Under a spinning 300 mm wafer, a loose cup must lead thrown resist and PGMEA outward into a trough, make the exhaust air turn so that it drops its liquid, and return stray rinse to a gutter at radius 105.5 to 113.5 mm. It rests on a round wall of radius 118.8 to 121.5, whose top is the datum: the wafer's underside is 35 mm up and wants a rim 1 to 1.5 mm beneath it, a dividing wall at radius 180 ends 20 mm down, and the trough's outer wall stands at radius 209. Two opposite nozzle arms, 12 mm wide with undersides 9 mm up, reach out to radius 140 and send jets over the rim at 30°. The cup lifts out by hand for washing, once the arms have been tilted up and slid inward to about radius 102, past fixed jets that reach radius 102; 200 a year for five years.

One wall has to do three jobs, so it forks at a rim of about radius 144, 1.2 mm below the wafer. Outward, a roof falls at 32° to a skirt at radius 202. The skirt ends 43 mm below the datum, 23 mm lower than the dividing wall's top, so air must turn under it and climb while liquid keeps falling. A gap of nearly 7 mm to the outer wall lets the liquid down. Inward, a second slope ends in a drip edge at radius 108, over the gutter and clear of the jets.

A short collar drops 4 mm outside the supporting wall and centres the cup with about 0.4 mm of play, so it lifts off without tools. Two gaps 12.6 mm wide take the arms, and notches in the rim pass their jets.

Turned from plate, it would start as a 9 kg disc and end mostly as chips. For 1,000 pieces I mould it in natural PP, which suits these solvents, with drafted walls about 3 mm thick.

The model, in CadQuery:

```python
"""Inner cup. The datum, the top of the wall that it rests on, lies at z = 175."""

import math

import cadquery as cq

WAFER_Z = 210
CUP_BASE_TOP = 175
CUP_INNER_R = 118
LIP_R, LIP_Z = 144, WAFER_Z - 1.2
DRIP_EDGE, SKIRT_EDGE = (108, 186), (202, 132)  # radius and z of the inner cup's two rims
BEVEL_ANGLES = (0, 180)
BEVEL_RAIL_H = 9
BEVEL_ARM_W = 12
BEVEL_TIP_R = 140
JET_NOTCH, JET_NOTCH_DEPTH = (12, 5), 3
BEVEL_SEAT_R, BEVEL_SEAT_Z, BEVEL_SEAT_DRAFT = (100, BEVEL_TIP_R + 0.5), CUP_BASE_TOP + BEVEL_RAIL_H - 0.5, 3


def outline(corners):
    """A sketch through corners (u, v) or (u, v, radius)."""
    points = [c[:2] for c in corners]
    sketch = cq.Sketch().polygon(points + points[:1])
    for u, v, radius in [c for c in corners if len(c) == 3]:
        sketch = sketch.reset().vertices(cq.selectors.NearestToPointSelector((u, v, 0))).fillet(radius)
    return sketch.reset()


def turned(profile):
    """A profile of (radius, z) corners, revolved about z."""
    return cq.Workplane("XZ").placeSketch(outline(profile)).revolve(360, (0, 0, 0), (0, 1, 0))


def drafted(length, width, x, z):
    """A rectangular pocket from z up to the wafer, widening upwards."""
    height = WAFER_Z - z
    growth = 2 * height * math.tan(math.radians(BEVEL_SEAT_DRAFT))
    return (
        cq.Workplane("XY", origin=(x, 0, z))
        .rect(length, width)
        .workplane(offset=height)
        .rect(length + growth, width + growth)
        .loft()
    )


def bevel_seats():
    """The two gaps in the inner cup that the bevel nozzles lie in, and the notches in its lip that pass their jets."""
    gap = drafted(BEVEL_SEAT_R[1] - BEVEL_SEAT_R[0], BEVEL_ARM_W + 0.6, sum(BEVEL_SEAT_R) / 2, BEVEL_SEAT_Z)
    notch = drafted(*JET_NOTCH, LIP_R, LIP_Z - JET_NOTCH_DEPTH)
    one = gap.union(notch)
    seats = cq.Workplane("XY")
    for angle in BEVEL_ANGLES:
        seats = seats.add(one.rotate((0, 0, 0), (0, 0, 1), angle))
    return seats.combine()


seat, r = CUP_BASE_TOP, CUP_INNER_R
cup = turned([
    DRIP_EDGE, (r + 2.2, 193.9, 0.8), (r + 2.5, seat), (r + 3.9, seat, 0.4), (r + 4.1, seat - 4), (r + 5.1, seat - 4), (r + 5.4, 195.6, 0.8),
    (LIP_R - 1, LIP_Z - 4.2, 3), (198, 170.3, 1.5), (SKIRT_EDGE[0] - 2.8, SKIRT_EDGE[1]), SKIRT_EDGE, (201.5, 172, 4),
    (LIP_R + 1.5, LIP_Z - 2, 1), (LIP_R + 1.4, LIP_Z), (LIP_R - 1.5, LIP_Z), (DRIP_EDGE[0] + 0.2, 190),
])

result = cup.cut(bevel_seats())
```
